The lifting deck of a rack carrier has an opening of 490 × 360 mm, through which the battery is changed, and this part closes it. Around the opening runs a rebate of 530.8 × 400.8 mm, 8 mm deep, with 10.4 mm corner radii. From its centre, eight M4 threads lie in the ledge at x = 0 and ±255, y = 0 and ±190, without the middle one. Racks rest on the deck, so nothing here may stand proud, and a rack may bear on this part alone with 9,810 N spread over it. One person takes it off by hand. 150 a year.

A flat plate that fills the rebate closes the opening: 530 × 400 × 8 mm with 10 mm corners, which leaves 0.4 mm all round and a flush top. It rests 20 mm wide on the ledge on all four sides.

Spread over the opening, 9,810 N is 0.056 MPa. For a plate held up at its edges that gives about 0.44 × 0.056 × 360² / 8² = 50 MPa and a sag of about 2 mm. Aluminium 5052-H32 stands that well, and the cover weighs 4.5 kg, where steel would weigh 13.

The outline is laser-cut. The eight holes are countersunk, so the screw heads lie flush with the surface that the racks rest on.

With its screws out the cover still lies flush, and the 0.4 mm gap lets no finger in. So two M6 threads go right through the plate, at x = ±200 and y = 0 from its centre. Two M6 × 30 screws turned 8 mm into them serve as handles, with 22 mm free under each head for the fingers, and come out again before a rack is set down. The threads lie near the short edges, where the plate bends less than half as much as in its middle.

The part in CadQuery (millimetres):

```python
"""Hatch cover."""

import cadquery as cq

HATCH_W, HATCH_L, HATCH_T, HATCH_R, HATCH_LEDGE = 530, 400, 8, 10, 20
HATCH_SCREWS = [(i * (HATCH_W - HATCH_LEDGE) / 2, j * (HATCH_L - HATCH_LEDGE) / 2) for i in (-1, 0, 1) for j in (-1, 0, 1) if i or j]
HATCH_GRIPS, GRIP_THREAD = [(-200, 0), (200, 0)], 6  # for two screws that serve as handles
CLEAR = {3: 3.4, 4: 4.5, 5: 5.5, 6: 6.6, 8: 9, 10: 11}


def countersunk(part, places, d):
    """Holes for ISO 10642 heads."""
    return part.faces(">Z").workplane(origin=(0, 0, 0)).pushPoints(places).cskHole(CLEAR[d], 2 * 1.12 * d, 90)


cover = (
    cq.Workplane("XY")
    .box(HATCH_W, HATCH_L, HATCH_T, centered=(True, True, False))
    .edges("|Z")
    .fillet(HATCH_R)
)
cover = countersunk(cover, HATCH_SCREWS, 4)
cover = (
    cover.faces(">Z")
    .workplane(origin=(0, 0, 0))
    .pushPoints(HATCH_GRIPS)
    .hole(GRIP_THREAD)  # M6 threads, drawn at their full diameter: drill 5 and tap
)

result = cover
```
